Between a 16 mm ball screw's nut and a moving carriage, this part carries 2,000 N of thrust either way; 20,000 are needed a year, each under 160 g and safe from coolant mist. Taking the centre of the flat carriage face as datum, four M5 screws arrive through the carriage at 20 mm either side and 12 mm fore and aft, entering 10 mm at up to 7,000 N preload each, while the screw axis runs 20 mm from that face and the nut's flange seats square to it, 20 mm forward of the datum. The nut has a 28 g6 body reaching up to 47 mm behind a 48 mm flange with flats 40 mm apart, one towards the carriage; its six M5 screws enter 10 mm on a 38 mm circle, at 0 and ±45 degrees on each side; room is 58 mm wide, 45 mm high and 45 mm long, and at 45 degrees on the side away from the carriage nothing may pass 27 mm from the axis.

Screws need 10 mm of thread beside a 28 mm bore, so I make a solid block, 52 × 40 × 40 mm. Steel would weigh about 390 g; 6063-T6 gives about 135 g. The section is constant, so it is a hollow extrusion, sawn, then milled on the base and both ends, bored, drilled and tapped, tumbled and clear anodised.

The bore is 28 H7, closer than an extrusion can hold, so it is extruded at 26 mm and bored out to lie within H7 after anodising. It runs through, because the nut body can be longer than the block. It leaves 6 mm of wall above and below. Two 12 mm bevels bring the diagonal reach down to 24.04 mm, level with the flange rim, and leave 2.5 mm outside the upper flange threads.

All ten holes have 12 mm of full M5 thread. Their drill points end at 16.1 mm, because the front base holes aim at the middle flange holes; 1.56 mm of metal remains. At 7,000 N, 10 mm of thread sees about 51 MPa in shear, a little over half of yield. Chamfers of 0.8 mm lead the nut in.

CAD program (CadQuery, mm):

```python
"""Housing."""

from math import cos, radians, sin, tan
import cadquery as cq

WIDTH = 52
HEIGHT = 40
LENGTH = 40
BEVEL = 12
EDGE_R = 1
BASE_CHAMFER = 0.5  # along the base's two edges parallel to the bore
END_CHAMFER = 0.6
AXIS_Z = 20
BORE_D = 28
BORE_CHAMFER = 0.8
FLANGE_PCD = 38
FLANGE_ANGLES = (-45, 0, 45, 135, 180, 225)
BASE_ACROSS = 40
BASE_ALONG = 24
THREAD_D = 5
PITCH = 0.8
SINK_D = 5.5
THREAD_DEPTH = 12  # full thread, for 10 mm of screw
TAP_LEAD = 2 * PITCH  # run-out of a bottoming tap
TAP_DEPTH = THREAD_DEPTH + TAP_LEAD
DRILL_DEPTH = TAP_DEPTH + 1.5 * PITCH  # leaves 1.5 of metal between the base holes and the middle flange holes
DRILL_ANGLE = 118
TAP_DRILL = THREAD_D - PITCH
DRILL_POINT = TAP_DRILL / 2 / tan(radians(DRILL_ANGLE / 2))
FLANGE_FACE = cq.Plane(origin=(0, LENGTH / 2, AXIS_Z), xDir=(1, 0, 0), normal=(0, 1, 0))
BASE_FACE = cq.Plane(origin=(0, 0, 0), xDir=(-1, 0, 0), normal=(0, 0, -1))
FLANGE_HOLES = [
    (FLANGE_PCD / 2 * cos(radians(angle)), FLANGE_PCD / 2 * sin(radians(angle))) for angle in FLANGE_ANGLES
]
BASE_HOLES = [(i * BASE_ACROSS / 2, j * BASE_ALONG / 2) for i, j in ((-1, -1), (1, -1), (1, 1), (-1, 1))]

# Six-sided section round the bore
housing = (
    cq.Workplane("XY")
    .box(WIDTH, LENGTH, HEIGHT, centered=(True, True, False))
    .edges("|Y and >Z")
    .chamfer(BEVEL)
    .edges("|Y and (not <Z)")
    .fillet(EDGE_R)
    .edges("|Y and <Z")
    .chamfer(BASE_CHAMFER)
)

# Broken end outlines, and lead-ins for the nut
housing = housing.faces("|Y").edges().chamfer(END_CHAMFER)
bore = cq.Workplane("XZ", origin=(0, 0, AXIS_Z)).circle(BORE_D / 2).extrude(LENGTH, both=True)
housing = housing.cut(bore).edges(cq.selectors.RadiusNthSelector(-1)).chamfer(BORE_CHAMFER)

# Tapped holes for the nut's flange and the carriage
tapped_hole = (
    cq.Workplane("XZ")
    .polyline(
        [
            (0, 0),
            (SINK_D / 2, 0),
            (THREAD_D / 2, -(SINK_D - THREAD_D) / 2),
            (THREAD_D / 2, -THREAD_DEPTH),
            (TAP_DRILL / 2, -THREAD_DEPTH),
            (TAP_DRILL / 2, -DRILL_DEPTH),
            (0, -DRILL_DEPTH - DRILL_POINT),
        ]
    )
    .close()
    .revolve(360, (0, 0, 0), (0, 1, 0))
    .val()
)
for face, holes in ((FLANGE_FACE, FLANGE_HOLES), (BASE_FACE, BASE_HOLES)):
    housing = housing.cut(
        cq.Workplane(face).pushPoints(holes).eachpoint(lambda loc: tapped_hole.moved(loc), useLocalCoordinates=True)
    )

result = housing
```
